Turning freely on a fixed 1.5 mm steel pin, this double gear takes the drive from a servo's motor pinion and passes it to the next wheel, at up to 4,300 rpm and 12.3 mN m when the output is blocked. Heights are from the thrust face below it: the brass pinion (11 teeth, module 0.3, shift +0.4) spans -0.9 to 1.7 mm, the next wheel (50 teeth, module 0.3, shift -0.5, glass-filled) spans 1.9 to 3.7, both on one axis 9.0 mm away, and another gear's face lies at 4.3. A wall stands 7.6 mm from the pin's axis on the pinion's side up to the top; the train is greased, works at 0 to 40 °C, and needs 200,000 a year.

Both meshes have 9.0 mm centres, which gives 49 teeth on the wheel and 10 on its pinion. The pinion's load is 12.3 / 1.5 = 8.2 N on a 1.8 mm face. Acetal carries that, runs well on steel, and makes an unlike pair with both brass and a glass-filled wheel.

Ten teeth are few, so their profile is shifted out by 0.5. That leaves 0.51 mm of acetal between the roots and the 1.53 mm bore, thin enough that filling must be watched on the first shots. The pinion's teeth are also slightly thicker than standard, as they are the weaker material.

The wheel is 1.2 mm thick and 15.1 mm across, just inside the wall. Overall height is 4.1 mm, with 0.1 free at each end. A 0.3 mm dish underneath leaves a small hub as the thrust face and keeps the gate off it. The pinion's end is chamfered for the next wheel.

The part in build123d (millimetres):

```python
"""First gear. z = 0 is its underside, 0.1 above the thrust face from which the brief's heights are taken."""

import math
from collections import namedtuple
from build123d import *

PIN_PLAY = 0.03  # on the diameter, a gear on its pin
END_PLAY = 0.1  # at each thrust face
FACE_GAP = 0.6  # between wheels that overlap; end play and tilt take 0.4 of it at most
GAP = 0.2
LEAD_IN, SMALL_LEAD_IN = 0.3, 0.15
ROOT_RISE, FULL_ROOT_RISE = 0.25, 0.6  # in modules, from a root's floor to the end of its round; the full one runs into the flanks without a corner
Stage = namedtuple("Stage", "module pinion wheel shift face backlash thinning wheel_root_rise", defaults=[ROOT_RISE])  # backlash in modules: thinning comes off the pinion's teeth, the rest off the wheel's
STAGE_1 = Stage(0.3, 11, 49, 0.4, 1.2, 0.18, 0)  # a fine module that is still readily hobbed in the brass pinion
STAGE_2 = Stage(0.3, 10, 50, 0.5, 1.8, 0.15, -0.05, FULL_ROOT_RISE)  # the acetal pinion takes thickness from the glass-filled wheel
PRESSURE_ANGLE = 20
TOOTH_CHAMFER = 0.25  # on the end of each pinion that slides into mesh
PIN_D = 1.5
PIN_RUN_D = PIN_D + PIN_PLAY
GEAR_1_Z, GEAR_1_DISH, GEAR_1_HUB_R = 22.8, 0.3, 2.4
GEAR_2_Z = GEAR_1_Z + STAGE_1.face + FACE_GAP
GEAR_3_Z = GEAR_2_Z + STAGE_2.face + FACE_GAP
GEAR_1_H = GEAR_3_Z - END_PLAY - GEAR_1_Z
GEAR_RIM = 1.1  # under the teeth's roots


def level(z):
    return Plane.XY.offset(z)


def polar(radius, angle):
    return radius * math.cos(angle), radius * math.sin(angle)


def bore(diameter, start, end, lead_in=LEAD_IN, through=False):
    """A bore from its chamfered mouth at z = start to z = end; a through bore is chamfered at both."""
    radius, step = diameter / 2, math.copysign(lead_in, end - start)
    far = [(radius, end - step), (radius + lead_in, end)] if through else [(radius, end)]
    with BuildPart() as tool:
        with BuildSketch(Plane.XZ):
            Polygon((0, start), (radius + lead_in, start), (radius, start + step), *far, (0, end), align=None)
        revolve(axis=Axis.Z)
    return tool.part


def root_radius(module, count, shift):
    return module * (count / 2 - 1.25 + shift)


def tip_radius(module, count, shift):
    return module * (count / 2 + 1 + shift)


def spur_outline(module, count, shift, thinning, phase, root_rise=ROOT_RISE):
    """Involute teeth with round roots. phase 0 puts a tooth on +x, 0.5 a gap."""
    pressure = math.radians(PRESSURE_ANGLE)
    base = module * count / 2 * math.cos(pressure)
    tip = tip_radius(module, count, shift)
    root = root_radius(module, count, shift)
    foot = max(base, root + root_rise * module)

    def half_angle(radius):
        roll = math.acos(base / radius)
        at_pitch = (math.pi / 2 + 2 * shift * math.tan(pressure) - thinning) / count
        return at_pitch + math.tan(pressure) - pressure - math.tan(roll) + roll

    pitch = 2 * math.pi / count
    with BuildSketch() as outline:
        with BuildLine():
            for k in range(count):
                middle = (k + phase) * pitch
                rising, falling = ([polar(r, middle + side * half_angle(r)) for r in (foot, (foot + tip) / 2, tip)] for side in (-1, 1))
                ThreePointArc(*rising)
                Line(rising[-1], falling[-1])
                ThreePointArc(*reversed(falling))
                ThreePointArc(falling[0], polar(root, middle + pitch / 2), polar(foot, middle + pitch - half_angle(foot)))
        make_face()
    return outline.sketch


def pinion_teeth(stage, start, end):
    """The stage's pinion from z = start to its chamfered end."""
    tip, step = tip_radius(stage.module, stage.pinion, stage.shift), math.copysign(TOOTH_CHAMFER + GAP, end - start)
    with BuildPart() as teeth:
        extrude(level(start) * spur_outline(stage.module, stage.pinion, stage.shift, stage.thinning, 0), end - start, dir=(0, 0, 1))
        with BuildSketch(Plane.XZ):
            Polygon((tip - TOOTH_CHAMFER, end), (tip + GAP, end), (tip + GAP, end - step), align=None)
        revolve(axis=Axis.Z, mode=Mode.SUBTRACT)
    return teeth.part


def wheel_outline(stage):
    return spur_outline(stage.module, stage.wheel, -stage.shift, stage.backlash - stage.thinning, 0.5, stage.wheel_root_rise)


def rim_radius(stage):
    return root_radius(stage.module, stage.wheel, -stage.shift) - GEAR_RIM


with BuildPart() as gear:
    extrude(wheel_outline(STAGE_1), STAGE_1.face)
    # The dish underneath holds the gate
    with BuildSketch():
        Circle(rim_radius(STAGE_1))
        Circle(GEAR_1_HUB_R, mode=Mode.SUBTRACT)
    extrude(amount=GEAR_1_DISH, mode=Mode.SUBTRACT)
    add(pinion_teeth(STAGE_2, STAGE_1.face, GEAR_1_H))
    add(bore(PIN_RUN_D, 0, GEAR_1_H, SMALL_LEAD_IN, through=True), mode=Mode.SUBTRACT)

result = gear.part
```
